- This part seals a KF40 butterfly valve across its bore, round both stems and between the two body halves.
- Datum: centre of the disc, where pipe and stem axes cross.
- Body pocket: 52 mm diameter, floors 8.8 mm either side of centre. Ring grooves between 42 and 52 mm diameter run on to 11.5 mm. The body's bore is 35 mm. An undercut to 55.6 mm gives room to bulge.
- Disc: rim and stem shoulders lie on one 35.6 mm sphere; shoulders 14.8 mm across.
- Stems: 11.9 mm, turning 90°.
- Bush flanges: 17 mm diameter, starting 24 mm from centre on the stem axis.
- Holds 1 bar either way across the shut disc, and 10 bar from inside the body to the outside, round the stems and between the halves; turning torque should stay under 13 N m.
- -30 to 150 °C, greased, in air, nitrogen and vacuum.
- 3,000 a year. It must stretch over the disc.

Sealing at -30 °C and stretching over a solid disc call for silicone, 70 Shore A, compression moulded. It lets more air through than FKM, so it suits high vacuum less well.

- **Width:** 20 mm in a 17.6 mm pocket, a 12% squeeze set by the metal.
- **Lips:** 24.2 mm over both, in 23 mm of groove, so they are clamped and anchor the ring.
- **Bore:** 35 mm, giving the rim 0.3 mm of bite a side before clamping adds more.
- **Bevels:** they open the bore to 36.6 mm at each side and keep rubber off the edge of the body's bore.
- **Pads:** flats 15.8 mm from centre, where the disc's spherical shoulders press at every angle.
- **Stem holes:** 11.6 mm, with a rounded ridge closing to 10 mm. The ridge puts the grip on a narrow band, and its 1.5 mm radius lets it strip off the core pin.
- **Recesses:** 17 mm, for the bush flanges.

The part in build123d (millimetres):

```python
"""Seat. Pipe along z, stems along y."""

from build123d import *

POCKET_D = 52
GROOVE_D = 42
SEAT_BORE, PAD_Z = 35, 15.8
SEAT_W, LIP_W, LIP_R, BEVEL_D, BEVEL_H = 20, 24.2, 0.8, 36.6, 2
SEAT_HOLE, RIDGE_D, RIDGE_R, RIDGE_Z = 11.6, 10, 1.5, 19  # the ridge grips its stem with 2 MPa or more all round
BUSH_Z = 24
FLANGE_D, FLANGE_L = 17, 4
NOTCH_Z = BUSH_Z + FLANGE_L


def corners(sketch, *points):
    """The corners of a sketch that lie at the given points."""
    return [sketch.vertices().sort_by_distance((*p, 0))[0] for p in points]


def stem_hole(end=NOTCH_Z):
    """A stem's way through the seat, along z: the hole with its sealing ridge, and the recess for the bush's flange."""
    hole, recess = SEAT_HOLE / 2, FLANGE_D / 2
    with BuildPart() as way:
        with BuildSketch(Plane.XZ):
            Polygon((0, PAD_Z), (hole, PAD_Z), (hole, BUSH_Z), (recess, BUSH_Z), (recess, end), (0, end), align=None)
            with Locations((RIDGE_D / 2 + RIDGE_R, RIDGE_Z)):
                Circle(RIDGE_R, mode=Mode.SUBTRACT)
        revolve()
    return way.part


outside, lip, side, end = POCKET_D / 2, GROOVE_D / 2, SEAT_W / 2, LIP_W / 2
with BuildPart() as seat:
    with BuildSketch(Plane.XZ) as s:
        # The bevel keeps the rubber off the edge of the body's bore
        Polygon((0, 0), (outside, 0), (outside, end), (lip, end), (lip, side), (BEVEL_D / 2, side), (SEAT_BORE / 2, side - BEVEL_H),
                (0, side - BEVEL_H), align=None)
        fillet(corners(s, (outside, end), (lip, end), (lip, side)), LIP_R)
        mirror(about=Plane.XZ)
    revolve()
    # Bore, with a flat pad under each shoulder of the disc
    with BuildSketch():
        Circle(SEAT_BORE / 2)
        Rectangle(POCKET_D, 2 * PAD_Z, mode=Mode.INTERSECT)
    extrude(amount=LIP_W, both=True, mode=Mode.SUBTRACT)
    with Locations(Plane.XZ, Plane.ZX):
        add(stem_hole(), mode=Mode.SUBTRACT)

result = seat.part
```
